In our leg exoskeleton the wearer sits on a nylon thigh shell. This bracket must carry that load to the thigh's carbon tube. Datum: the tube's axis, at the height of the seat's middle. The tube is 20 mm square with 4 mm corners, and the bracket is bonded to it.

The shell hides the bracket in its wall. It bears on it 49.5 mm behind the axis, from 44 to 105 mm toward the other leg. It is held by four M3 screws on a plane 15.5 mm inward of the axis, 14 mm fore and aft and 10 mm up and down. Stay within 13 mm on the outer side and 60 mm behind.

Load: 950 N rearward, spread over the seat, and twice that as he sits down. Outdoor use. 200 a year, for left and right legs.

The load's middle lies about 75 mm inward of the tube's axis, so the bracket is an arm in bending. It must be stiff in little depth, hence milled 7075 rather than plastic.

A closed eye, 32 mm high, surrounds the tube and gives the bond four faces. From it a 10 mm root runs rearward, then turns inward as a 7 mm arm that thins to 3 mm at its tip, where little load is left. At the root, 1,900 N × 65 mm = 124 N m on a modulus of 32 × 10² / 6 = 533 mm³ gives 232 MPa, well below 7075's yield near 500 MPa. A generous radius joins root and arm.

The screws' threads are 10 mm deep and pass beside the tube. The outline is cut straight through from plate. Top and bottom are alike, so the same part turned over fits the other leg.

CAD program (build123d, mm):

```python
"""Seat bow."""

import math
from collections import namedtuple
from build123d import *

X, Y, Z = Vector(1, 0, 0), Vector(0, 1, 0), Vector(0, 0, 1)
FRONT = Plane.XZ
PLAN = Plane.XY
CUT = Mode.SUBTRACT
Bore = namedtuple("Bore", "at way d depth kind through", defaults=("drill", True))
TUBE_W = 20
TUBE_R = 4
HOUSING_X = 15
SHELL_SCREWS = [(y, z) for y in (-14, 14) for z in (176, 196)]
BOW_Z, BOW_H, BOW_Y, BOW_TIP, BOW_TIP_T, BOW_ROOT, SLEEVE_X = 186, 32, (-56.5, -49.5), -105, 3, 10, -50  # the seat bow carries 950 N, and twice that as the wearer sits down


def outline(corners):
    """A polygon; a third number rounds that corner."""
    with BuildSketch(mode=Mode.PRIVATE) as sketch:
        points = [c[:2] for c in corners]
        turning = sum(a[0] * b[1] - a[1] * b[0] for a, b in zip(points, points[1:] + points[:1]))
        Polygon(*(points if turning > 0 else points[::-1]), align=None)
        for corner in corners:
            if len(corner) > 2:
                fillet(sketch.vertices().sort_by_distance((*corner[:2], 0))[0], corner[2])
    return sketch.sketch


def panel(u0, u1, v0, v1, r=0):
    return outline([(*p, r) if r else p for p in ((u0, v0), (u1, v0), (u1, v1), (u0, v1))])


def square(w, r=0):
    return panel(-w / 2, w / 2, -w / 2, w / 2, r)


def prism(view, sketch, a, b, mode=Mode.ADD):
    """Extrudes a sketch from a to b: FRONT (x, z) along y, PLAN (x, y) along z."""
    way = Y if view is FRONT else view.z_dir
    extrude(Pos(way * a) * (view * sketch), amount=b - a, dir=way, mode=mode)


def spin(profile, at=(0, 0, 0), way=Z, mode=Mode.ADD):
    """Revolves a profile of (radius, height) about an axis."""
    revolve(Plane(at, z_dir=way).location * (FRONT * outline(profile)), Axis(at, way), mode=mode)


COARSE = {3: 0.5, 4: 0.7, 5: 0.8, 6: 1, 8: 1.25}
POINT = 0.18  # height of a 140 degree drill point, in diameters
TAP_RUN = 3  # pitches drilled beyond a blind thread


def drill(bores):
    for at, way, d, depth, kind, through in bores:
        profile = [(0, 0), (d / 2, 0), (d / 2, depth), (0, depth)]
        if kind == "sink":  # seat of an ISO 10642 head
            head = 1.12 * math.floor(d)
            profile[1:2] = [(head, 0), (d / 2, head - d / 2)]
        elif kind == "core":  # ends in the point of a twist drill
            profile[2] = (d / 2, depth - 0.3 * d)
        elif kind == "ream" and round(d) >= 8:  # lead-in
            profile[1:2] = [(d / 2 + 0.3, 0), (d / 2, 0.3)]
        if kind in ("tap", "ream") and not through:
            core, end = (d - COARSE[d], depth + TAP_RUN * COARSE[d]) if kind == "tap" else (d - 0.2, depth + 0.6)
            profile[-1:] = [(core / 2, depth), (core / 2, end), (0, end + POINT * core)]
        spin(profile, at, way, CUT)


SHELL_X = -HOUSING_X - 0.5  # the shell's outer face, which the four screws draw onto the bow
BOW_BORES = [Bore((SHELL_X, y, z - BOW_Z), X, 3, 10, "tap", False) for y, z in SHELL_SCREWS]

root, (rear, front) = SHELL_X + BOW_ROOT, BOW_Y
with BuildPart() as bow:
    prism(PLAN, outline([(SHELL_X, 18, 1), (-2, 18, 6), (12.6, 13.5, 4), (12.6, -13.5, 4), (root, -20, 5.2), (root, rear, 32),
                         (SLEEVE_X, rear, 60), (BOW_TIP, front - BOW_TIP_T, 1.2), (BOW_TIP, front, 1.2), (SHELL_X, front, 28)]), -BOW_H / 2, BOW_H / 2)
    prism(PLAN, square(TUBE_W + 0.2, TUBE_R + 0.1), -BOW_H, BOW_H, CUT)
    drill(BOW_BORES)

result = bow.part
```
